This part joins a sloping leg strut to the skid of a small unmanned aircraft. The datum is the point where the two axes cross, at a right angle.

1. The skid is a 20 mm tube that runs straight through. It has no holes and must not be drilled.
2. The strut is a 20 mm tube whose end stands 12 mm from the datum.
3. The ground is 19 mm below the skid's axis; this part must stay clear of it.
4. Worst landing, for each joint: 87 N along the strut and 95 N across it, acting at the skid's axis, and 1.1 N m about that axis, which bends the joint the same way.
5. The angle round the skid is set in a jig at assembly.
6. Wet grass, grit and frost.

Yearly need: 400. No money is set aside for tooling.

Two round sockets that cross would need several set-ups in metal, and there is no money for a mould. Nylon powder printing makes the shape in one piece, and PA12 bears wet and cold.

Both bores are 20.3 mm, which leaves 0.3 mm for adhesive, so neither tube is drilled. The skid's sleeve is 34 mm long and 25 mm across. It stays 6.5 mm off the ground and can be turned to the jig's angle before the bond sets.

The strut's sleeve is 24 mm across and ends 36 mm from the skid's axis. Its socket begins at 12 mm, so 24 mm of strut are held. The 95 N across gives 2.3 N m about the middle of that length; with the 1.1 N m that is a couple of roughly 210 N over 16 mm, which is light for the 1.85 mm wall. A floor of about 1.85 mm above the skid takes the 87 N along the strut.

Bevels of 0.5 mm at the mouths lead the tubes in.

The part in CadQuery (millimetres):

```python
"""Skid tee. The skid runs along Y and the strut along Z."""

import cadquery as cq

LEAD_IN = 0.5
PRINT_PLAY = 0.3
TUBE_D = 20
PRINT_BOND_D = TUBE_D + PRINT_PLAY
SLEEVE_D = 24
STRUT_START = 12
TEE_D, TEE_L, TEE_H = 25, 34, 36

skid_bore = cq.Workplane("XZ").circle(PRINT_BOND_D / 2).extrude(TEE_L / 2, both=True)
strut_bore = (
    cq.Workplane("XY", origin=(0, 0, STRUT_START))
    .circle(PRINT_BOND_D / 2)
    .extrude(TEE_H)
)

tee = (
    cq.Workplane("XZ")
    .circle(TEE_D / 2)
    .extrude(TEE_L / 2, both=True)
    .union(cq.Workplane("XY").circle(SLEEVE_D / 2).extrude(TEE_H))
    .cut(skid_bore)
    .cut(strut_bore)
)
mouths = tee.faces("<Y or >Y or >Z").edges()

result = mouths.chamfer(LEAD_IN)
```
